We need the hub of the front track wheel on a small tracked carrier. It turns on a fixed 20 mm axle through two sealed 6204 bearings (20 x 47 x 14), with an 11.5 mm spacer between their inner rings.

The hub carries a separate rim ring, 15 mm thick, with a 62 mm bore and six 9 mm holes on an 80 mm circle. The ring's middle plane must lie midway between the bearings. M8 x 25 screws come through the ring. Fork legs stand 63 mm apart inside, and another 11.5 mm spacer goes on each side of the bearings.

Track tension loads the wheel with up to 6 kN radially at 60 rpm, in mud and water. Rings wear out and get changed; the hub stays. Quantity: 240 a year.

The hub has to hold two bearings and a replaceable ring on one centre, so it is turned from C45.

It is 39.5 mm long, which is the two bearings plus their spacer. Each seat is 14 mm deep and 46.98 mm in diameter, a press fit for an outer ring that turns under a fixed load. A 38 mm bore between them leaves shoulders 11.5 mm apart, so the spacer holds the inner rings as far apart as the shoulders hold the outer ones, and the bearings are not forced sideways.

Outside, a 61.7 mm pilot centres the ring, with 7 mm of wall around the bearings. The ring stops against a 100 mm flange at 27.25 mm from the pilot's end, which puts its middle at 19.75, half the hub's length. The radial load is then shared evenly.

The flange is 12.25 mm thick with six tapped M8 holes. The screws reach 10 mm into it.

The model, in FreeCAD:

```python
"""Idler hub."""

import math
import FreeCAD as App
import Part
from FreeCAD import Vector

BEARING_OUT = 47
BEARING_W = 14
BEARING_SEAT, BEARING_SHOULDER = BEARING_OUT - 0.02, 38  # N7
IDLER_HUB_D, IDLER_SPACER_L = 62, 11.5
IDLER_W = 2 * BEARING_W + IDLER_SPACER_L
SPROCKET_T = 15
SPROCKET_PCD = 80
SPROCKET_SCREWS = 6
HUB_FLANGE_D = 100


def sin(degrees):
    return math.sin(math.radians(degrees))


def cos(degrees):
    return math.cos(math.radians(degrees))


def circle_of(count, d, start=0):
    return [(d / 2 * cos(start + 360 * k / count), d / 2 * sin(start + 360 * k / count)) for k in range(count)]


def chamfered(corners):
    """A half section (r, z) in which a corner (r, z, c) is broken by c."""
    out = []
    for k, (r, z, *c) in enumerate(corners):
        for other in (corners[k - 1], corners[(k + 1) % len(corners)]) if c else ():
            far = math.dist((r, z), other[:2])
            out.append((r + (other[0] - r) * c[0] / far, z + (other[1] - z) * c[0] / far))
        if not c:
            out.append((r, z))
    return out


def turned(corners):
    points = [Vector(r, 0, z) for r, z in chamfered(corners)]
    section = Part.Face(Part.makePolygon(points + points[:1]))
    return section.revolve(Vector(0, 0, 0), Vector(0, 0, 1), 360)


def bearing_bores(length):
    """A seat for a 6204 at each end, from z = length back to 0."""
    seat, shoulder = BEARING_SEAT / 2, BEARING_SHOULDER / 2
    return [(seat, length, 0.5), (seat, length - BEARING_W), (shoulder, length - BEARING_W), (shoulder, BEARING_W), (seat, BEARING_W), (seat, 0, 0.5)]


IDLER_SHOULDER = (IDLER_W + SPROCKET_T) / 2


def idler_hub_section():
    pilot, flange = IDLER_HUB_D / 2 - 0.15, HUB_FLANGE_D / 2
    return [(pilot, 0, 1), (pilot, IDLER_SHOULDER), (flange, IDLER_SHOULDER, 0.5), (flange, IDLER_W, 0.5)] + bearing_bores(IDLER_W)


SPROCKET_HOLES = circle_of(SPROCKET_SCREWS, SPROCKET_PCD, 30)

hub = turned(idler_hub_section())
for x, y in SPROCKET_HOLES:
    hub = hub.cut(Part.makeCylinder(8 / 2, IDLER_W, Vector(x, y, IDLER_SHOULDER)))

result = hub
Part.show(result)
```
